A fixed pane of toughened glass covers a window in the kiosk's side wall, from outside. We need what goes between glass and steel. It must keep damp air out and stop the glass from touching metal.

Datum is the window's lower left corner, seen from outside. The opening is 320 wide and 520 high with 20 mm corners. The glass is 352 × 562 × 5 with 20 mm corners. It overhangs by 16 mm left and right, 31 mm below and 11 mm above, and weighs 2.45 kg. Outside the glass a trim ring overlaps its edge by 6 mm all round; the ring's back is 8 mm off the wall and must not press on the glass.

The wall is powder-coated sheet. Indoors, 10 to 35 °C, wiped with wet cloths. Yearly need: 200.

The glass needs an even, soft bed all round, so this is a flat ring cut from EPDM sheet. EPDM stands damp and cleaning water. A simple knife die, or a plotter blade, cuts it; a moulded profile would need a tool for 200 pieces a year.

Thickness follows from the trim ring. Glass and gasket must stay under 8 mm, and 5 + 2 = 7 leaves 1 mm free. A 3 mm sheet would leave nothing.

The outside matches the glass, 352 × 562 with 20 mm corners, which makes it easy to line up. The inside is 322 × 522, set back 1 mm from the opening so that no rubber stands into it. From outside the rubber does show through the glass, within the trim ring: 9 mm of it at the sides, 24 below and 4 above. The band is 15 mm wide at the sides, 30 below and 10 above.

Adhesive on both faces holds the glass. Its 24 N spread over about 29,700 mm² is under 0.001 MPa.

The model, in FreeCAD:

```python
"""Side gasket. The window's lower left corner, seen from outside, is at x = 135, z = 690; the wall's face is y = 0, and outside is -y."""

import FreeCAD as App
import Part
from FreeCAD import Vector


def grown(span, by):
    return (span[0] - by, span[1] + by, span[2] - by, span[3] + by)


def plate(a, b, span, r):
    """A plate from y = a to y = b with rounded corners."""
    u0, u1, v0, v1 = span
    box = Part.makeBox(u1 - u0, b - a, v1 - v0, Vector(u0, a, v0))
    corners = [e for e in box.Edges if e.BoundBox.YLength > (b - a) / 2]
    return box.makeFillet(r, corners)


SIDE_WINDOW = (135, 455, 690, 1210)
GASKET = 2


def make_sheet(thick, face, window, r):
    """A flat-cut piece that stands on y = 0 and faces the front."""
    return plate(-thick, 0, face, r).cut(plate(-thick - 1, 1, window, r))


def side_span(by):
    return (SIDE_WINDOW[0] - by, SIDE_WINDOW[1] + by, SIDE_WINDOW[2] - by - 15, SIDE_WINDOW[3] + by - 5)


result = make_sheet(GASKET, side_span(16), grown(SIDE_WINDOW, 1), 20)
Part.show(result)
```
